- See-through lid over a toy robot's circuit board; 30,000 a year.
- Datum: middle of the tray's lower front edge; x left, y back, z up, mm.
- Tray: 80 wide, deck z 10, side rims to z 15.6 at y 0–15.7 and 45.5–60.4, front rim beyond x ±25.2. Catches at y 5.4 and 54.4: lips at x ±38.4, underside z 13.9, 6.8 wide.
- Board: x ±35, y 1.7–60.2, top z 15.5.
- Battery box behind: y 62, x up to 38.5.
- 2.54 mm pin fields: 19×1 (-1.5,7.4); 14×1 (-8.3,55.7); 3×4 (27.6,15.5), (27.6,28); 4×3 (-28.3,47.7), (19.1,53.5); 2×3 (-29.5,15.3).
- Plugs 7×5, (32.3,49.4), key 2×1.1 behind; turned 90°, (-31,24.7), (-31,35.7), key rightward, 1.7 back.
- Keys: 5 square, turned 45°, 4.74 before, behind and beside (-14,34.4); 5 round (-8.5,46). Flange tops z 23.6.
- USB plug 10.6×8.5, from the left, y 39.9, z 17.5.
- Hand on top: 50 N.

It must be clear and its latches must flex, so I mould it in polycarbonate, with a 1.5 mm roof.

Each latch is an arm between two slits, about 1.2 mm thick and 8.6 mm from root to hook. The hook passes the lip by bending 0.45 mm: 1.5 x 1.2 x 0.45 / 8.6² = 1.1% strain, which polycarbonate takes. A slot through the roof above each hook lets the mould form it without a slide.

So many windows weaken the roof. I keep the servo windows close to their plugs, so that 1.3 mm of web stays between them and the long front slot. A wall round the keys and a cross-shaped pillar at (18.5, 14.5) end 0.1 mm above the board, so a hand's push goes there and not into the key switches. Ribs along the front and rear edges keep the board down.

The roof's underside is at z 24.1, 0.5 mm over the key flanges. On the left a narrow wing runs on past the front of the battery box. The USB plug gets a recess open at the top, 11.2 mm wide there and 10.97 mm at its foot. The draft sets that width: 10.8 mm at the top would leave only 10.58 mm at the plug's lower edge, z 13.25, for a plug of 10.6 mm. With 11.2 mm it is 10.98 mm at that edge, about 0.2 mm of play on each side. The cheeks are 1.1 mm thick, so that they stay 0.3 mm clear of the plug behind them, and 1.0 mm of roof is left between the recess and that plug's window. The fit is still to be tested.

CAD program (CadQuery, mm):

```python
"""Controller cover."""

from math import radians, tan
import cadquery as cq

DRAFT = 0.5
SLOPE = tan(radians(DRAFT))
EDGE_R = 0.5
INSIDE_R = 0.4
CORNER_R = 0.8
SHUT_OFF = 3  # the lean of faces at which one half of a mould shuts on the other
SIDES = (1, -1)
GRID = 10
COLUMNS = 8
TRAY_X = COLUMNS * GRID / 2
DECK_Z = GRID
RIM_Z, WALL = 15.6, 1.5
SIDE_GAP = (15.7, 45.5)
RIM_END = 60.4
LATCH_YS = (5.4, 54.4)
CATCH_Z = 13.9
LATCH_PLAY = 0.25
LATCH_SLIT, LATCH_ROOT_Z = 0.4, 22  # each latch is an arm between two slits, so wide at its root
BOARD_X = 35
BOARD_Y1 = 60.2
BOARD_Z = 13.9
BOARD_T = 1.6
BOARD_TOP = BOARD_Z + BOARD_T
COVER_L, COVER_Z, WING_END, THIN_WALL = 61.8, 25.6, 64.5, 1.2
CEILING_Z = COVER_Z - WALL
TAB_Z, TAB_W, HOOK_X, HOOK_W, HOOK_SLOT_X, HOOK_SLOT_W = 12.6, 6, 37.95, 5.2, (36.9, 38.75), 6.6
FRONT_RIBS, FRONT_RIB_END, SIDE_RIB_Y = 5, 3.5, 23
USB_Y, USB_RECESS_W, USB_RECESS_X, USB_SILL_Z = 39.9, 11.2, 34.8, 12.4  # width at the top; the draft takes 0.22 off it at the plug's lower edge
USB_H = 4
PIN_PITCH = 2.54
FRONT_STRIP, REAR_STRIP = ((-1.5, 7.4), 19, 1), ((-8.3, 55.7), 14, 1)  # middle, pins along x, pins along y
SERVO_BANKS = [((27.6, 28), 3, 4), ((27.6, 15.5), 3, 4)]
SENSOR_BANKS = [((-28.3, 47.7), 4, 3), ((19.1, 53.5), 4, 3)]
PROGRAM_BANK = ((-29.5, 15.3), 2, 3)
BANK_PLAY, STRIP_PLAY = (1.8, 1.2), (0.4, 2.2)  # windows beyond the plugs; banks: across and along, strip: along and across
SERVO_PLAY, FRONT_PLAY = (1, 1), (0.4, 0.7)  # closer at the servo ports and the front slot, so that a web stays between their corners
KEYS_AT, KEY_PITCH, KEY_W, KEY_PLAY = (-14, 34.4), 6.7, 5, 0.6
RESET_AT = (-8.5, 46)
RESET_WINDOW_D = 6.4
WELL_W, WELL_R, RESET_WELL_D, WELL_DOOR, PILLAR_AT, PILLAR_W = 14.8, 2, 9.4, 6.5, (18.5, 14.5), 3.6  # insides of the wall round the keys, and a pillar
PLUG_W = 7
PLUG_T = 5
PLUG_KEY = (2, 1.1, 9.2)
MOTOR_KEY_X = 1.7  # a motor plug's key stands off its middle, so that the power lead goes into no motor socket
LEAD_SOCKETS = [(32.3, 49.4, 0), (-31, 24.7, 90), (-31, 35.7, 90)]  # power, left motor, right motor: x, y, turn


def rect(x0, x1, y0, y1, z, height, way=1, r=0, taper=DRAFT):
    """A rectangular block that rises from height z (way 1) or hangs from it (-1)."""
    outline = cq.Sketch().rect(abs(x1 - x0), abs(y1 - y0))
    if r:
        outline = outline.vertices().fillet(r)
    plane = cq.Plane(((x0 + x1) / 2, (y0 + y1) / 2, z), (1, 0, 0), (0, 0, way))
    return cq.Workplane(plane).placeSketch(outline).extrude(height, taper=taper)


def pad(x, y, wide, long, z, height, way=1, r=0, taper=DRAFT):
    return rect(x - wide / 2, x + wide / 2, y - long / 2, y + long / 2, z, height, way, r, taper)


def disc(x, y, d, z, height, way=1, taper=DRAFT):
    plane = cq.Plane((x, y, z), (1, 0, 0), (0, 0, way))
    return cq.Workplane(plane).circle(d / 2).extrude(height, taper=taper)


def place(body, at, turn):
    """Turn a body about the z axis, then move it to its place."""
    return body.rotate((0, 0, 0), (0, 0, 1), turn).translate((at[0], at[1], 0))


def cover_room():
    room = rect(WALL - TRAY_X, TRAY_X - WALL, WALL, COVER_L - THIN_WALL, DECK_Z, CEILING_Z - DECK_Z)
    return room.edges("not <Z").fillet(CORNER_R)


def cover_steps():
    """What the cover's lower edge leaves free for the tray's rim; the latch arms stay between their slits, and taper toward their hooks."""
    out, lean = TRAY_X + 5, tan(radians(SHUT_OFF))
    half, slit = TAB_W / 2 - (TAB_Z - DECK_Z) * lean, LATCH_SLIT + 2 * (LATCH_ROOT_Z - DECK_Z) * lean
    front, rear = LATCH_YS
    steps = cq.Workplane()
    for y0, y1 in ((-5, front - half), (front + half, SIDE_GAP[0] + 0.4)):
        steps = steps.union(rect(-out, out, y0, y1, DECK_Z, RIM_Z - DECK_Z, taper=SHUT_OFF))
    for side in SIDES:
        x = side * (TRAY_X - WALL - 0.9)
        for y0, y1 in ((SIDE_GAP[1] - 0.75, rear - half), (rear + half, RIM_END + 0.45)):
            steps = steps.union(rect(side * (TRAY_X - WALL - 0.5), side * out, y0, y1, DECK_Z, RIM_Z - DECK_Z, taper=SHUT_OFF))
        for y in LATCH_YS:
            steps = steps.union(rect(x, side * out, y - half - 1, y + half + 1, DECK_Z, TAB_Z - DECK_Z, taper=0))
            for s in SIDES:
                steps = steps.union(rect(x, side * out, y + s * half, y + s * (half + slit), DECK_Z, LATCH_ROOT_Z - DECK_Z, taper=SHUT_OFF))
    return steps.edges(">Z").edges("|X").fillet(0.18)


def cover_shafts():
    """The slots above the four hooks, and the recess for a mini USB plug's moulding (10.6 x 8.5)."""
    (x0, x1), deep = HOOK_SLOT_X, COVER_Z - CATCH_Z + LATCH_PLAY
    lean = deep * tan(radians(SHUT_OFF))
    low0, low1 = x0 + lean, x1 - deep * SLOPE
    shafts = rect(USB_RECESS_X, TRAY_X + 5, USB_Y - USB_RECESS_W / 2, USB_Y + USB_RECESS_W / 2, COVER_Z, COVER_Z - USB_SILL_Z, -1)
    for side in SIDES:
        for y in LATCH_YS:
            slot = (
                cq.Workplane("XY", origin=(0, 0, COVER_Z))
                .moveTo(side * (x0 + x1) / 2, y)
                .rect(x1 - x0, HOOK_SLOT_W)
                .workplane(offset=-deep)
                .moveTo(side * (low0 + low1) / 2, y)
                .rect(low1 - low0, HOOK_SLOT_W - 2 * lean)
                .loft(combine=False)
            )
            shafts = shafts.union(slot)
    return shafts


def well_block(more, z, way):
    hang = CEILING_Z - RIM_Z
    keys = pad(0, 0, WELL_W + 2 * more, WELL_W + 2 * more, z, hang, way, WELL_R + more)
    keys = keys.union(rect(0, WELL_W / 2 + WELL_R, WELL_W / 2 - WELL_DOOR - more, WELL_W / 2 + more, z, hang, way))  # the passage between the two
    return place(keys, KEYS_AT, 45).union(disc(*RESET_AT, RESET_WELL_D + 2 * more, z, hang, way))


def key_well():
    """A wall round keys and reset that stands on the board and takes a hand's push on the roof past the switches."""
    return well_block(THIN_WALL, CEILING_Z, -1).cut(well_block((CEILING_Z - RIM_Z) * SLOPE, RIM_Z, 1))


def key_windows():
    """The four keys stand on a square turned 45 degrees."""
    keys = cq.Workplane()
    for i in SIDES:
        for j in SIDES:
            keys = keys.union(pad(i * KEY_PITCH / 2, j * KEY_PITCH / 2, KEY_W + KEY_PLAY, KEY_W + KEY_PLAY, CEILING_Z, WALL, r=EDGE_R, taper=0))
    return place(keys, KEYS_AT, 45).union(disc(*RESET_AT, RESET_WINDOW_D, CEILING_Z, WALL, taper=0))


def port_windows():
    ports = cq.Workplane()
    for banks, (along, across) in (([FRONT_STRIP], FRONT_PLAY), ([REAR_STRIP], STRIP_PLAY), (SERVO_BANKS, SERVO_PLAY), ([*SENSOR_BANKS, PROGRAM_BANK], BANK_PLAY[::-1])):
        for at, columns, rows in banks:
            more = (along, across) if columns > rows else (across, along)
            ports = ports.union(pad(*at, columns * PIN_PITCH + more[0], rows * PIN_PITCH + more[1], CEILING_Z, WALL, r=INSIDE_R, taper=0))
    for (x, y, turn), key_x in zip(LEAD_SOCKETS, (0, MOTOR_KEY_X, MOTOR_KEY_X)):
        socket = pad(0, 0, PLUG_W + 0.8, PLUG_T + 0.8, CEILING_Z, WALL, taper=0)
        socket = socket.union(pad(key_x, PLUG_T / 2, PLUG_KEY[0] + 0.8, 2 * PLUG_KEY[1] + 0.8, CEILING_Z, WALL, taper=0))
        ports = ports.union(place(socket, (x, y), turn))
    return ports


def make_controller_cover():
    height, hang = COVER_Z - DECK_Z, CEILING_Z - RIM_Z
    usb0, usb1 = USB_Y - USB_RECESS_W / 2, USB_Y + USB_RECESS_W / 2
    # the wing on the left passes beside the battery box
    outline = (
        cq.Sketch()
        .polygon([(-TRAY_X, 0), (TRAY_X, 0), (TRAY_X, WING_END), (TRAY_X - 1.35, WING_END), (TRAY_X - 1.35, COVER_L), (-TRAY_X, COVER_L), (-TRAY_X, 0)])
        .vertices("<Y")
        .fillet(0.8)
    )
    cover = (
        cq.Workplane("XY", origin=(0, 0, DECK_Z))
        .placeSketch(outline)
        .extrude(height, taper=DRAFT)
        .edges(">Z")
        .fillet(0.3)
        .cut(cover_room())
    )
    # Ribs hold the board down at its front and rear edge; one at each side keeps it centred
    for i in range(FRONT_RIBS):
        x = (i - (FRONT_RIBS - 1) / 2) * GRID
        cover = cover.union(rect(x - 0.6, x + 0.6, 0.8, FRONT_RIB_END, CEILING_Z, hang, -1, EDGE_R))
    for x in (-20, 0, 20):
        cover = cover.union(rect(x - 0.6, x + 0.6, BOARD_Y1 - 1.2, COVER_L - 0.6, CEILING_Z, hang, -1))
    for side in SIDES:
        cover = cover.union(rect(side * (BOARD_X + 0.2), side * (TRAY_X - 1), SIDE_RIB_Y - 0.7, SIDE_RIB_Y + 0.7, CEILING_Z, CEILING_Z - DECK_Z, -1))
    cover = cover.union(key_well())
    for wide, long in ((PILLAR_W, THIN_WALL), (THIN_WALL, PILLAR_W)):  # it props the roof between the front slot and the servo ports
        cover = cover.union(pad(*PILLAR_AT, wide, long, CEILING_Z, hang, -1))
    # Cheeks, sill and back of the USB recess
    back = USB_RECESS_X - THIN_WALL
    cover = cover.union(rect(BOARD_X + 0.2, TRAY_X - 1, usb0 - 1.1, usb1 + 1.1, CEILING_Z, CEILING_Z - DECK_Z, -1))
    for y0, y1 in ((usb0 - 1.1, usb0 + 0.3), (usb1 - 0.3, usb1 + 1.1)):
        cover = cover.union(rect(back, BOARD_X + 1, y0, y1, CEILING_Z, hang, -1))
    cover = cover.union(rect(back, BOARD_X + 1, usb0, usb1, CEILING_Z, CEILING_Z - BOARD_TOP - USB_H - 0.2, -1))
    cover = cover.cut(cover_steps())
    hook = [(TRAY_X - 1, TAB_Z), (TRAY_X - WALL - 0.1, TAB_Z), (HOOK_X, CATCH_Z - 0.6), (HOOK_X, CATCH_Z - LATCH_PLAY), (TRAY_X - 1, CATCH_Z - LATCH_PLAY)]
    for side in SIDES:
        for y in LATCH_YS:
            cover = cover.union(
                cq.Workplane("XZ", origin=(0, y, 0))
                .polyline([(side * x, z) for x, z in hook])
                .close()
                .extrude(HOOK_W / 2, both=True)
            )
    cover = cover.cut(cover_shafts())
    # ports and key windows
    return cover.cut(port_windows()).cut(key_windows())


result = make_controller_cover()
```
